Design the turning half of the swivel where a robot's cable conduit meets the top of its outer arm. Your datum is the upper face of the fixed housing's lip.

The lip has a 38 mm hole and is 2.5 mm thick. Directly beneath it, two 30 × 42 × 7 bearings sit face to face in the housing. A snap ring for a 30 mm shaft, 1.5 mm thick, secures them on your part.

On top goes a plastic conduit elbow with a male M40 × 1.5 thread, 10 mm long, under a 47 mm collar. The conduit's axis lies 29 mm above that collar's seat.

Thirteen leads pass through inside a snap-in insulating sleeve. It suits a 25 mm bore and clips over 53 mm of length, with a 30 mm flange at the conduit's end. Allow 50 N sideways from the conduit. The swivel turns back and forth with every arm move. 600 a year.

The bearings fix the lower end: a 33 mm shoulder through the lip, then a 30 mm journal with a 29.2 mm groove behind the second bearing. The journal ends 21 mm below the datum.

The sleeve fixes the rest. Its 53 mm grip puts its flange seat 32 mm above the datum. Above that come 4 mm of thread relief and 11 mm of M40 × 1.5, one more than the elbow's thread, so the elbow seats on its collar. The top is therefore at 47 mm.

The body is 49 mm across, which leaves 4.2 mm of wall at the relief and gives the elbow's collar a full face. It runs 1 mm clear of the housing.

The conduit's 50 N acts about 85 mm from the bearings' middle. Over their 7 mm spacing that is some 600 N each, which thin 30 mm bearings can carry. Free-cutting steel bar is turned and threaded, its two flats are milled, and it is painted outside the fits.

The body turns freely in its bearings, and if it were plain round, a spanner couldn't hold it while the elbow is tightened or undone. So it has two flats 44 mm across, from 5 to 22 mm above the datum. Their 17 mm of height lets in an ordinary spanner, about 15 mm thick, and they still leave 9.5 mm of wall.

CAD program (build123d, mm):

```python
"""Upper swivel spindle, drawn upside down: z = 0 is the upper face of the housing's lip, and z points down into the housing."""

from build123d import *

LEAD_IN = 0.5
LIP_T = 2.5
SWIVEL_GAP = 1
SWIVEL_BORE = 25
BEARING = (30, 42, 7)  # 6806, two in each swivel
RING_GROOVE = (29.2, 43.2)
RING_SLOT = 1.6
RING_H = LIP_T + 2 * BEARING[2]
JOURNAL_H, SHOULDER_D = RING_H + 4.5, 33
UPPER_SPINDLE = 47
UPPER_SPINDLE_D = 49
ELBOW_M = 40
NIP_DEPTH = 11
THREAD_RELIEF = 4
SPINDLE_FLATS = (44, 5, 17)  # for a spanner: across, from the lip, length


def section(*points):
    """A half section (radius, height), to be revolved about z."""
    with BuildSketch(Plane.XZ) as half:
        Polygon(*points, align=None)
    return half.sketch


def journal(d):
    """A spindle from its body's edge to its tip, with the snap ring's groove."""
    r, groove = BEARING[0] / 2, RING_GROOVE[0] / 2
    return [(d / 2, -SWIVEL_GAP - LEAD_IN), (d / 2 - LEAD_IN, -SWIVEL_GAP), (SHOULDER_D / 2, -SWIVEL_GAP), (SHOULDER_D / 2, LIP_T), (r, LIP_T), (r, RING_H), (groove, RING_H), (groove, RING_H + RING_SLOT),
            (r, RING_H + RING_SLOT), (r, JOURNAL_H - LEAD_IN), (r - LEAD_IN, JOURNAL_H), (SWIVEL_BORE / 2 + LEAD_IN, JOURNAL_H), (SWIVEL_BORE / 2, JOURNAL_H - LEAD_IN)]


UPPER_RELIEF = NIP_DEPTH - UPPER_SPINDLE
UPPER_END = [(SWIVEL_BORE / 2, UPPER_RELIEF + THREAD_RELIEF + 1), (SWIVEL_BORE / 2 + 1, UPPER_RELIEF + THREAD_RELIEF), (ELBOW_M / 2 + 0.3, UPPER_RELIEF + THREAD_RELIEF), (ELBOW_M / 2 + 0.3, UPPER_RELIEF), (ELBOW_M / 2, UPPER_RELIEF),
             (ELBOW_M / 2, -UPPER_SPINDLE), (UPPER_SPINDLE_D / 2 - LEAD_IN, -UPPER_SPINDLE), (UPPER_SPINDLE_D / 2, LEAD_IN - UPPER_SPINDLE)]

with BuildPart() as spindle:
    revolve(section(*UPPER_END, *journal(UPPER_SPINDLE_D)), Axis.Z)
    across, low, length = SPINDLE_FLATS
    with Locations(*[(0, side * (across / 2 + 5), -low - length / 2) for side in (1, -1)]):
        Box(UPPER_SPINDLE_D, 10, length, mode=Mode.SUBTRACT)

result = spindle.part
```
